Design the insulating body that takes one phase, 15.5 kV and 600 A, through the earthed wall of an outdoor switchgear cabinet. A cable elbow is pushed onto its front. Measure from the wall's front face, forward positive.

- Wall: 4 mm sheet, hole 72. The body goes in from the front.
- Clamp ring: bore 89, three M8 bolts on a 127 circle, pressing toward the wall.
- Elbow, IEEE 386, 600 A: cone from 52.1 at +47 to 39.9 at +128, with a 76 collar behind it.
- Copper rod inside: 38 thick from -449 to -80, tapering to 25 at -62, then straight to +128.
- Conductive rubber screen inside: 56 bore, 60 outside, from -55 to 0, with a 108 flange 3 thick against the wall.
- Current sensor: bore 76, from -85 to -47.
- A rubber boot covers the rod behind -397.
- An earthed steel shelf rail crosses above the rod from -354 to -307, its underside 104 above the axis.

Elbow and cable pull down with 1 kN at the tip. It must hold a 95 kV impulse, in damp air at -30 to 40 °C. 1,800 a year.

Resin has to fill the space between a live rod and an earthed wall without voids, so the body is epoxy, gelled under pressure round rod and screen.

- **Inside the wall:** 15.5 mm of resin separates the 25 mm rod from the screen. At 95 kV the rod's surface sees 95/(12.5 x ln(28/12.5)) = 9.4 kV/mm. The screen keeps that field in the resin and out of the air gap at the hole's edge.
- **Rear:** the body runs back to -292. Its nine ribs, all in front of -252, add about 85 mm of creepage. They are 70 mm across, so they pass the 72 mm hole. Their flanks taper, so they leave the mould. Left bare from -397 to -252, the rod would miss the 95 kV: it passes 104 - 19 = 85 mm under the earthed shelf rail, where bare metal needs about 160 mm of air. So the body ends in a plain tail, 55 mm across, from -252 to -292, and a heat-shrink sleeve covers tail and rod from -252 to -430, under the boot. It is a type that its maker rates for 95 kV at 80 mm from earth. Mastic between tail and sleeve keeps the damp out, and the tail's rim is chamfered so that it doesn't cut the sleeve. The sleeve is shrunk on before the body goes into the wall: with 3 mm of sleeve the tail is 61 mm across and passes the 72 mm hole, and the boot's neck stretches over 44 mm instead of the rod's 38.
- **Flange:** 108 mm wide and 18 thick, in front of the screen's 3 mm. The clamp presses on the ring outside its 89 mm bore, and the bolts pass outside the resin.
- **Cone:** the elbow's 1 kN bends its foot with 81 N m. Over 13,100 mm³ of resin section that is 6 MPa, even without help from the copper.

The model, in CadQuery:

```python
"""Bushing."""

import cadquery as cq

HEAVY = 4
BAY_X = 521
BUSHING_TIP = 653
BUSHING_END = 233
BUSHING_TAIL = 40  # plain, behind the ribs: a heat-shrink sleeve covers it and the rod
BUSHING_SEAT = BAY_X + HEAVY
CONE_TIP = 39.9
CONE_FOOT = 52.1
CONE_L = 81
CONE_COLLAR = 76
BUSHING_FLANGE = 108
BUSHING_FLANGE_T = 21
BUSHING_NECK = 68
BUSHING_RIBS, RIB_PITCH, RIB_D, RIB_ROOT = 9, 19, 70, 55
ROD_D, ROD_NECK = 38, 25
RISER_X = 76


def turn(section):
    """Revolves a section (radius, z) about z."""
    return cq.Workplane("XZ").polyline(section).close().revolve(360, (0, 0, 0), (0, 1, 0))


TIP_Z = BUSHING_TIP - BUSHING_SEAT
SCREEN = [(28, -55), (30, -55), (30, 0), (BUSHING_FLANGE / 2, 0), (BUSHING_FLANGE / 2, 3), (28, 3)]
CONDUCTOR = [(0, RISER_X - BUSHING_SEAT), (ROD_D / 2, RISER_X - BUSHING_SEAT), (ROD_D / 2, -80), (ROD_NECK / 2, -62), (ROD_NECK / 2, TIP_Z), (0, TIP_Z)]

end, foot, root, rib = BUSHING_END - BUSHING_SEAT, TIP_Z - CONE_L, RIB_ROOT / 2, RIB_D / 2
ribs = [p for k in range(BUSHING_RIBS) for z in [end + BUSHING_TAIL + 7 + k * RIB_PITCH] for p in ((root, z - 5.5), (rib, z - 2.5), (rib, z + 2.5), (root, z + 5.5))]
neck = [(root, -80), (BUSHING_NECK / 2, -76), (BUSHING_NECK / 2, 0), (BUSHING_FLANGE / 2, 0), (BUSHING_FLANGE / 2, BUSHING_FLANGE_T)]
collar = [(44, BUSHING_FLANGE_T), (44, 29), (CONE_COLLAR / 2, 34), (CONE_COLLAR / 2, foot)]

# The tail's rim is chamfered for the sleeve
body = turn([(0, end), (root - 2, end), (root, end + 2), *ribs, *neck, *collar, (CONE_FOOT / 2, foot), (CONE_TIP / 2, TIP_Z), (0, TIP_Z)])

# Rounded rib rims, collar rim and cone tip
body = body.edges("%CIRCLE").filter(lambda e: abs(e.radius() - rib) < 1e-4).fillet(2)
body = (
    body.edges("%CIRCLE")
    .filter(lambda e: abs(e.radius() - CONE_COLLAR / 2) < 1e-4 and abs(e.Center().z - foot) < 1e-4)
    .fillet(2)
)
body = body.faces(">Z").edges("%CIRCLE").fillet(1.5)

screen = turn(SCREEN).faces("<Z").edges("%CIRCLE").fillet(0.9)

result = body.cut(turn(CONDUCTOR)).cut(screen)
```
